A vertical lift has a slot down its front, covered by a stainless strip 36 mm wide and 0.15 mm thick. The strip's lower end must be held to the lift's foot. Heights are from the foot's underside, depths from the face that the strip lies on.

- That face runs from height 25 to 47 and is 74 mm wide. Below 25 the foot stands 6 mm proud.
- Two M3 threads, 7 mm deep, at height 33, 10 mm either side of the middle. The strip is punched to match.
- At its lowest the carriage's wiper comes down to height 42.
- A carriage plate sweeps past in front, 9 mm from the face.
- The strip is pulled along its length as the carriage moves, and must not slip or crease.
- Water drips down the front.
- 30 a year.

What limits this clamp is the carriage: its wiper stops just above, and its plate passes in front. The bar is 14 mm high and centred on the screws, so its top is at height 40, 2 mm below the wiper. It is 6 mm thick, which brings it level with the foot below it and leaves nearly 3 mm to the moving plate. Screw heads standing proud would use up most of that, so both holes are countersunk.

At that thickness the bar stays flat and presses the thin strip evenly across its width, where a thin plate would bow between the screws. The two M3 screws go through the strip's own holes, so it can't slide out. The bar is 62 mm long, within the foot's 74.

It is laser-cut from 5052 plate with 2 mm corners, countersunk, tumbled and anodised against the drips.

CAD program (FreeCAD, mm):

```python
"""Strip clamp, from the middle of its back, which lies on the strip at height 33: x across the lift, y up, z outward."""

import FreeCAD as App
import Part
from FreeCAD import Vector

DOWN = Vector(0, 0, -1)
SIDES = (-1, 1)
CLEAR = {2: 2.4, 2.5: 2.9, 3: 3.4, 4: 4.5, 5: 5.5, 6: 6.6, 8: 9}  # ISO 273 medium clearance holes
COUNTERSINK = {3: 6.8, 4: 9, 5: 11.3}  # for ISO 10642 heads
STRIP_SCREW_X = (10, 5)
STRIP_CLAMP = (62, 14, 6)


def about(size, middle=0):
    return middle - size / 2, middle + size / 2


def block(xs, ys, zs, r):
    """A box between limits, its upright edges rounded by r."""
    box = Part.makeBox(xs[1] - xs[0], ys[1] - ys[0], zs[1] - zs[0], Vector(xs[0], ys[0], zs[0]))
    upright = [e for e in box.Edges if e.BoundBox.ZLength > (zs[1] - zs[0]) / 2]
    return box.makeFillet(r, upright)


def holes(d, spots, way, depth):
    return [Part.makeCylinder(d / 2, depth, spot, way) for spot in spots]


def mouths(d, spots, way, size):
    """Chamfers at the mouths of bores; here they are the countersinks."""
    return [Part.makeCone(d / 2 + size, d / 2, size, spot, way) for spot in spots]


def countersunk(shape, d, spots, way, depth):
    for hole in holes(CLEAR[d], spots, way, depth):
        shape = shape.cut(hole)
    for mouth in mouths(CLEAR[d], spots, way, (COUNTERSINK[d] - CLEAR[d]) / 2):
        shape = shape.cut(mouth)
    return shape


def strip_clamp(width, screw):
    _, height, t = STRIP_CLAMP
    clamp = block(about(width), about(height), (0, t), 2)
    return countersunk(clamp, 3, [Vector(s * screw, 0, t) for s in SIDES], DOWN, t)


result = strip_clamp(STRIP_CLAMP[0], STRIP_SCREW_X[0]).removeSplitter()
Part.show(result)
```
